At the right end of a coater's table axis, one plate has to close the bed, guide the ball screw's free end and stop the table if it overruns. Measure x outward from the bed's end, y from its middle, z from the deck.

The bed is an aluminium trough, 135 wide and 63 high, with M4 threads at y ±62.25, z 15 and 45. The steel screw is held at its left end, 540 mm away. Its bearing here, 26 mm across and 8 wide, sits at x 1 to 9, z 35, and must be free to move along x as things warm.

Two rubber buffers stand on M4 pillars on the inner side, at y ±16, z 25. The table can push on them with 2,050 N together. Outside, a cap over the bearing has M3 screws at y ±20, z 35.

The deck ends at x 26, and the table passes over at z 88. Some ink may drip here. Yearly need: 60.

The buffers load this plate hardest, as they push it off the bed. Each takes 1,025 N, 46 mm inside the screws, so the middle bends with 47,400 N mm. Beside the 26 mm bore 37 mm of height remains. At 10 mm thick that is 37 x 10² / 6 = 617 mm³ and 77 MPa, well below the 275 MPa at which 6061-T6 yields.

The bearing's seat goes straight through and has no shoulder. When the axis warms by 20 K, the aluminium bed outgrows the steel screw by 540 x 11 x 10⁻⁶ x 20 = 0.12 mm, and the bearing has 1 mm on either side to follow. A shoulder would load the screw instead.

The outline repeats the bed's 135 x 63 mm and rounds its upper corners by 5 mm, so the trough is closed and no edge stands out. It is milled from plate, with the seat bored, and anodised. Four counterbores 4.5 mm deep sink the M4 heads.

CAD program (FreeCAD, mm):

```python
"""End plate."""

import FreeCAD as App
import Part
from FreeCAD import Vector

X = Vector(1, 0, 0)


def both(*sizes):
    """Each size to either side of the middle."""
    return sorted(side * size for size in sizes for side in (-1, 1))


def grid(xs, ys, zs):
    """Every point that these coordinates give; each is a number or a list."""
    xs, ys, zs = (v if isinstance(v, (list, tuple)) else [v] for v in (xs, ys, zs))
    return [Vector(x, y, z) for x in xs for y in ys for z in zs]


CLEARANCE = {3: 3.4, 4: 4.5, 5: 5.5, 6: 6.6, 8: 9}
COUNTERBORE = {3: 6.5, 4: 8, 5: 9.5, 6: 11}
LEAD_IN = 0.5  # chamfer at the mouth of each seat
BED_W = 135
BED_H = 63
BED_FLOOR = 10
BED_WALL = 10.5
BED_END_SCREWS = both((BED_W - BED_WALL) / 2), (15, 45)
BED_AXIS = BED_FLOOR + 25  # height of the ball screw, on a BK12 support
BED_BEARING = (10, 26, 8)  # 6000
END_T = 10
CAP_SCREW_Y = both(20)
END_BUFFERS = (both(16), BED_AXIS - 10)


def bore(points, way, d, depth):
    """Flat-bottomed or through holes in a face that looks along way."""
    return [Part.makeCylinder(d / 2, depth, p, way * -1) for p in points]


def lead_in(points, way, d, size=LEAD_IN):
    """Chamfers the mouths of holes."""
    return [Part.makeCone(d / 2 + size, d / 2, size, p, way * -1) for p in points]


def seat(points, way, d, depth):
    """Reamed or bored holes, H7, with a lead-in."""
    return bore(points, way, d, depth) + lead_in(points, way, d)


def clear(points, way, m, through, head=0):
    """Clearance holes for screws, counterbored by head."""
    holes = bore(points, way, CLEARANCE[m], through)
    if head:
        holes += bore(points, way, COUNTERBORE[m], head)
    return holes


plate = Part.makeBox(END_T, BED_W, BED_H, Vector(0, -BED_W / 2, 0))
top_corners = [
    e for e in plate.Edges
    if abs(e.Length - END_T) < 0.01 and e.CenterOfMass.z > BED_H - 0.01
]
plate = plate.makeFillet(5, top_corners)

holes = seat([Vector(0, 0, BED_AXIS)], X * -1, BED_BEARING[1], END_T)  # bearing 6000 floats in it
holes += clear(grid(END_T, *BED_END_SCREWS), X, 4, END_T, head=4.5)
holes += bore(grid(END_T, CAP_SCREW_Y, BED_AXIS), X, 3, END_T)  # M3
holes += bore(grid(END_T, *END_BUFFERS), X, 4, END_T)  # M4
for hole in holes:
    plate = plate.cut(hole)

result = plate.removeSplitter()
Part.show(result)
```
